This shelf carries the liquid tank in the frame of an indoor robot, above the electronics. One is needed per robot, 150 a year.

All sizes start from the middle of the shelf's top face.
- Frame: four upright 20 x 20 mm slotted posts centred at x = ±100, y = ±115. They run past the shelf. M5 slot nuts can sit at any height in their front and rear faces.
- On top: a drip tray with a flat floor 300 x 204 mm and a tongue that overhangs to the rear, held in place by the posts. Tray and full tank weigh 150 N. Nothing may pierce the tray.
- Below: leads pass 8 mm under the top face inside the frame, and 32 mm under it at the frame's front and rear.
- Leaks and damp are possible.

The posts stand inside the tray's length, so the shelf has to reach past them on both sides and still be fixed to them. One sheet does it: a channel between the posts, two wings that pass between front and rear posts, and two flanges that lap the posts' outer faces. It is laser cut from 2 mm DC01 steel, bent twice and zinc plated.

The wings reach to x = ±150, under the tray's full width, and 2 mm is left round each post. The flanges are 28 mm deep, which keeps them above the leads, and 220 mm long, with a 5.5 mm hole for each post.

Between the flanges the sheet spans 250 mm. With 150 N spread over the tray's 204 mm it sees 5.6 Nm, or 47 MPa in a strip 176 mm wide, and sags by about 1.5 mm. The top stays free of holes and screw heads, so the tray lies flat.

The model, in FreeCAD:

```python
"""Tank deck."""

import FreeCAD as App
import Part
from FreeCAD import Vector

POST_X = 100
POST_Y = 115
POST = 20
SHEET = 2
FACE_Y = POST_Y + POST / 2
DECKS = {"Electronics": (250, 150), "Tank": (345, 150), "Fog": (625, 145)}  # top, half width
DECK_SCREW = 17
Y = Vector(0, 1, 0)
Z = Vector(0, 0, 1)
SIDES = (1, -1)


def rounded(box, way, radius):
    """A box with its four edges along way rounded."""
    edges = [e for e in box.Edges if abs(e.tangentAt(e.FirstParameter).dot(way)) > 0.99]
    return box.makeFillet(radius, edges)


def bent(inner, face_y, foot, top, radius):
    """A block from foot to top with its two upper edges along X rounded."""
    block = Part.makeBox(2 * inner, 2 * face_y, top - foot, Vector(-inner, -face_y, foot))
    edges = [e for e in block.Edges
             if abs(e.CenterOfMass.x) < 0.01 and abs(e.CenterOfMass.z - top) < 0.01]
    return block.makeFillet(radius, edges)


def deck(name):
    """A channel whose flanges lap the posts' outer faces, with a wing to each side between the posts."""
    inner, wing, foot = POST_X - POST / 2 - 2, DECKS[name][1], -DECK_SCREW - 11
    # bent square with an inside radius of one thickness
    channel = bent(inner, FACE_Y + SHEET, foot, 0, 2 * SHEET).cut(
        bent(inner, FACE_Y, foot, -SHEET, SHEET))

    half_y = POST_Y - POST / 2 - 2
    parts = [rounded(Part.makeBox(2 * wing, 2 * half_y, SHEET, Vector(-wing, -half_y, -SHEET)), Z, 25)]
    half_x = POST_X + POST / 2
    for t in SIDES:
        y = FACE_Y if t > 0 else -FACE_Y - SHEET
        parts.append(rounded(Part.makeBox(2 * half_x, SHEET, 22, Vector(-half_x, y, foot)), Y, 3))
    body = channel.multiFuse(parts).removeSplitter()

    for s in SIDES:
        start = Vector(s * POST_X, -FACE_Y - SHEET - 1, -DECK_SCREW)
        body = body.cut(Part.makeCylinder(5.5 / 2, 2 * (FACE_Y + SHEET + 1), start, Y))
    return body


result = deck("Tank")
Part.show(result)
```
